- Joins a lamp's blown glass ball to its metal base, so that a user can unscrew the ball by hand to change the bulb.
- Datum: this part's lower end, which rests on a felt ring 68 mm inside and 79.5 mm outside.
- Base: a stainless cup with an M80 × 2 thread from 2.3 to 10.3 mm. Above that it is plain, 80.5 mm across, up to its rim at 13.3 mm. Nothing may show above the rim.
- Glass: a neck 70 mm outside and 64 mm bore, straight for 10.7 mm, ending in a lip 72 mm across and 2 mm thick. Its radius may be 0.7 mm out. Glass must not touch metal.
- A bulb 60 mm across passes through, and may knock against the bore.
- People lift the lamp by the ball: 140 N between glass and base.
- 150 a year, indoors.

Glass that may be 0.7 mm out can't be gripped closely, so it is bedded in silicone. The 74 mm socket passes the lip with 1 mm a side, still 0.3 mm at the worst. A groove, 75.5 mm across and 6 mm long, keys the silicone round the lip. Over 10.5 mm of neck, 140 N makes 0.06 MPa.

At the bottom a 1.5 mm ledge with a 63 mm bore stands 0.5 mm inside a neck of nominal size, so it normally takes the bulb's knocks. It clears the bulb by 1.5 mm a side.

Brass C360 is chosen because stainless would gall in the stainless cup. A plain pilot, 77.5 × 1.5 mm, and a short cone start the M80 × 2 thread square. About 1 mm of wall remains between thread root and groove. At 13 mm high, the collar stays 0.3 mm below the rim.

It is turned from hollow bar in one chucking, so thread and socket run true.

CAD program (FreeCAD, mm):

```python
"""Collar."""

import FreeCAD as App
import Part
from FreeCAD import Vector

SEAT_D = 80
COLLAR_H = 13
PILOT_D = 77.5
PILOT_L = 1.5
LEDGE_BORE = 63
LEDGE_T = 1.5
SOCKET_D = 74
GROOVE_D = 75.5
GROOVE_L = 6
THREAD_START = PILOT_L + (SEAT_D - PILOT_D) / 2

pilot = Part.makeCylinder(PILOT_D / 2, PILOT_L)
lead_in = Part.makeCone(PILOT_D / 2, SEAT_D / 2, THREAD_START - PILOT_L, Vector(0, 0, PILOT_L))
seat = Part.makeCylinder(SEAT_D / 2, COLLAR_H - THREAD_START, Vector(0, 0, THREAD_START))
collar = pilot.multiFuse([lead_in, seat])
collar = collar.cut(Part.makeCylinder(LEDGE_BORE / 2, COLLAR_H))

ledge = Vector(0, 0, LEDGE_T)
collar = collar.cut(Part.makeCylinder(SOCKET_D / 2, COLLAR_H, ledge))
collar = collar.cut(Part.makeCylinder(GROOVE_D / 2, GROOVE_L, ledge))

result = collar.removeSplitter()
Part.show(result)
```
